Dust and coolant mist must stay out of a gripper where each steel jaw, 15.9 x 18.95 mm with 0.8 mm bevelled corners, slides 9.5 mm through the housing's end. All sizes centre on the jaw: the seal sits in a pocket 20.8 x 23.85 mm with 2.5 mm corners, 1.2 mm deep, under a steel plate 1.2 mm thick whose window leaves 1.35 mm round the jaw, and the housing's end face is 3.8 mm above the pocket's floor. Two go into each gripper, so 1,200 a year, and the tooling budget allows only a simple tool.

Coolant and grease call for nitrile, and a lip that follows the jaw calls for moulding. The flange is 1.5 mm thick in a 1.2 mm pocket, so the plate squeezes it by 0.3 mm and seals its edge. It is 0.15 mm smaller than the pocket on each side and drops in easily.

From the flange a lip leans outward and inward, to 2.6 mm above the pocket's floor. That leaves it 1.2 mm inside the end face, out of harm's way. Its tip is drawn 0.3 mm smaller than the jaw on every side, so it wipes under light tension. At its root it stands 1.05 mm off the jaw and clears the window by 0.3 mm.

The inside widens steadily toward the back. A core can therefore draw out that way, and a plain two-plate mould parting at the flange's back is enough.

The model, in CadQuery:

```python
"""Jaw wiper."""

from math import sqrt
import cadquery as cq

INCH = 25.4
CHANNEL_W, CHANNEL_H = 16, 0.75 * INCH
PLAY = 0.1  # of the jaw in its channel, in width and in height, as cut; their coats take up about half of it
JAW_W, JAW_H = CHANNEL_W - PLAY, CHANNEL_H - PLAY
JAW_CORNER = 0.8
RECESS_R = 2.5
GLAND_RIM = 2.4
WIPER_T, WIPER_H, WIPER_PLAY = 1.5, 2.6, 0.15
LIP_IN, LIP_OUT = (0.5, -0.3), (1.05, 0.5)  # distance from the jaw at the root and at the tip
GLAND_W, GLAND_H = CHANNEL_W + 2 * GLAND_RIM, CHANNEL_H + 2 * GLAND_RIM


def octagon(w, h, corner):
    """A rectangle with its corners cut at 45 degrees, counter-clockwise."""
    x, y = w / 2, h / 2
    return [(x, corner - y), (x, y - corner), (x - corner, y), (corner - x, y), (-x, y - corner), (-x, corner - y), (corner - x, -y), (x - corner, -y)]


def jaw_section(gap=0):
    """The section of a jaw's head, or an outline that far outside it."""
    return octagon(JAW_W + 2 * gap, JAW_H + 2 * gap, JAW_CORNER + gap * (2 - sqrt(2)))


def jaw_loft(root, gaps):
    """A solid from the root to the tip of the lip, that far outside the jaw at each end."""
    return (
        cq.Workplane("XY", origin=(0, 0, root))
        .polyline(jaw_section(gaps[0])).close()
        .workplane(offset=WIPER_H - root)
        .polyline(jaw_section(gaps[1])).close()
        .loft(ruled=True)
    )


def make_wiper():
    """A flange that the end plate squeezes, and a lip that is drawn a little into the jaw"""
    return (
        cq.Workplane("XY")
        .rect(GLAND_W - 2 * WIPER_PLAY, GLAND_H - 2 * WIPER_PLAY)
        .extrude(WIPER_T)
        .edges("|Z").fillet(RECESS_R - WIPER_PLAY)
        .union(jaw_loft(WIPER_T, LIP_OUT))
        .cut(jaw_loft(0, LIP_IN))
    )


result = make_wiper()
```
